The battery and action camera of a 5-inch quadcopter ride on this plate, held by the owner's strap.

Interfaces, in mm from the frame's centre (x left, y to the tail):
- six posts below, M3, at (±13, ±26) and (±10.3, 75.6);
- two camera cheeks below, M3, at (±13.3, -51). In front of the plate each rises past it in a slanted step, from (±11, -56.3) to (±17, -53.5);
- screws go in from above;
- a silicone pad, 3 thick, is glued on top from about y = -16 to 71 and holds the battery clear of the screw heads.

Requirements:
- carry 33 N, centred near y = 20 but possibly further forward;
- let the battery lead rise from the boards behind the camera;
- keep weight down;
- leave no sharp upper edges against lead or battery;
- stay within 40 overall width, clear of the propellers;
- be cheap at 10,000 a year.

The load is small and the part flat, so routed phenolic laminate does, at 2.5 mm. The worst case puts all 33 N midway between the posts, 52 mm apart, where a window leaves two strips 6.8 mm wide. The moment is 33 × 52 / 4 = 429 N mm and the stress about 32 MPa, roughly a third of what the laminate bears.

Forward of the first window the plate splits into a fork. The battery lead rises between the prongs, and each prong runs out to one camera cheek. Its tip follows the slant of the cheek's step with a 0.2 mm gap, so a blow that pushes the cheek back soon meets the plate as well as the screw.

A second, longer window behind the posts at y = 26 saves weight where little load passes. The eight screw holes are 3.2 mm, since nothing here has to be located closely. Outline and windows have a 0.5 mm chamfer on top, which runs on along the prongs, where the lead rises. A rebate there, 0.7 mm deep, would hold nothing, yet cut the chamfer away and leave square edges against the lead, which the brief rules out.

The model, in build123d:

```python
"""Top plate."""

import math
from build123d import *

TOP_T = 2.5
CROSS_L = 22
CHEEK_T = 6
CAGE_IN, CAGE_OUT = CROSS_L / 2, CROSS_L / 2 + CHEEK_T  # the cheeks' faces, from the middle
M3_CLEAR = 3.2


def pair(x, y):
    return [(x, y), (-x, y)]


POST_X, POST_Y = 13, 26
CROWN_SCREW_Y = -51
CHEEK_SCREW_X = 13.3  # 0.3 outside the posts' line, for a wall of 0.8 beside the cheeks' threads
ARM_POSTS = pair(POST_X, -POST_Y) + pair(POST_X, POST_Y)
TAIL_POSTS = pair(10.3, 75.6)
CROWN_SCREWS = pair(CHEEK_SCREW_X, CROWN_SCREW_Y)
CROWN_STEP, CROWN_SKEW, CROWN_GAP = -56.3, 2.8, 0.2  # the slanted step of the cheek that the top plate's tip meets
TOP_EDGE = [(0, -19.2, 3), (6.1, -23.3, 2.5), (6.1, -31.8, 2), (9.6, -35.5, 2), (9.6, -52.5, 3), (CAGE_IN, CROWN_STEP + CROWN_GAP, 0.7),
            (CAGE_OUT, CROWN_STEP + CROWN_SKEW + CROWN_GAP, 0.7), (CAGE_OUT, -46, 2), (19.9, -43, 2), (19.9, -14.5, 2), (15.5, -10.2, 2),
            (15.5, 9.5, 2), (18.7, 12.9, 2), (17.8, 31.4, 2), (14.3, 34.5, 2), (13.7, 57.3, 2), (16.7, 60, 2), (16.5, 63.5, 3),
            (13.2, 78.8, 2), (10.5, 80.4, 2), (6.5, 80.4, 1), (3.8, 75.4, 2)]
TOP_CHAMFER = 0.5  # unbroken along the fork, where the battery lead rises
TOP_WINDOWS = [[(0, -10.6, 2), (8.7, -5.3, 2), (8.7, 5.3, 2), (0, 10.6, 2)], [(0, 28.4, 2), (6, 32, 2), (6, 63.4, 2), (0, 67, 2)]]


def rounded(corners):
    """A face through corners (x, y, radius)."""
    with BuildSketch() as face:
        with BuildLine():
            path = []
            for before, corner, after in zip(corners[-1:] + corners, corners, corners[1:] + corners):
                point, radius = Vector(corner[:2]), corner[2]
                back, on = ((Vector(other[:2]) - point).normalized() for other in (before, after))
                leg = radius / math.tan(math.acos(back.dot(on)) / 2)
                path.append((point + back * leg, point + on * leg))
                if radius:
                    TangentArc(*path[-1], tangent=-back)
            for (_, start), (end, _) in zip(path, path[1:] + path):
                Line(start, end)
        make_face()
    return face.sketch


def about_y(half):
    return half + [(-x, y, r) for x, y, r in reversed(half) if x]


with BuildPart() as plate:
    extrude(rounded(about_y(TOP_EDGE)), TOP_T, dir=(0, 0, 1))
    for window in TOP_WINDOWS:
        extrude(rounded(about_y(window)), TOP_T, both=True, mode=Mode.SUBTRACT)
    chamfer(plate.faces().sort_by(Axis.Z)[-1].edges(), TOP_CHAMFER)
    with Locations(*CROWN_SCREWS, *ARM_POSTS, *TAIL_POSTS):
        Hole(M3_CLEAR / 2)

result = plate.part
```
